A 12 W chip on a server's main board must stay below 95 °C at its case. The chip is 30 × 30 mm with a flat top. An expansion card lies 14 mm above that top, and a screw head begins 22 mm downstream of the chip's middle. Air arrives at up to 50 °C and about 4 m/s, always in the same direction along the board. There are no mounting holes near the chip, so the cooler has only the chip itself to hold on to. Plan for 20,000 a year.

Air always comes from one side, so straight fins along the flow are enough, and those can be sawn from an extruded bar. I use aluminium 6063-T6, anodised black.

The sink is 38 mm square, which overhangs the chip by 4 mm all round and stays 3 mm from the screw head. It is 12 mm high, leaving 2 mm under the card. The base is 2.5 mm thick to carry heat out to the overhang. Ten fins, 1.2 mm thick, leave gaps of 2.9 mm.

Fins and base offer about 82 cm² to the air. At an estimated 50 W/m²K the rise is 12 / (50 × 0.0082) = 29 K. The air warms by some 5 K on average between the fins, so the case comes to about 85 °C, to be confirmed by test. The flat underside is glued to the chip.

The model, in FreeCAD:

```python
"""Chipset sink."""

import FreeCAD as App
import Part
from FreeCAD import Vector

CHIPSET_SINK = (38, 38, 12)

size = CHIPSET_SINK
count = 10

width, length, height = size
pitch = (width - 1.2) / (count - 1)
fins = [
    Part.makeBox(1.2, length, height, Vector(-width / 2 + i * pitch, -length / 2, 0))
    for i in range(count)
]
base = Part.makeBox(width, length, 2.5, Vector(-width / 2, -length / 2, 0))
sink = base.multiFuse(fins).removeSplitter()

result = sink
Part.show(result)
```
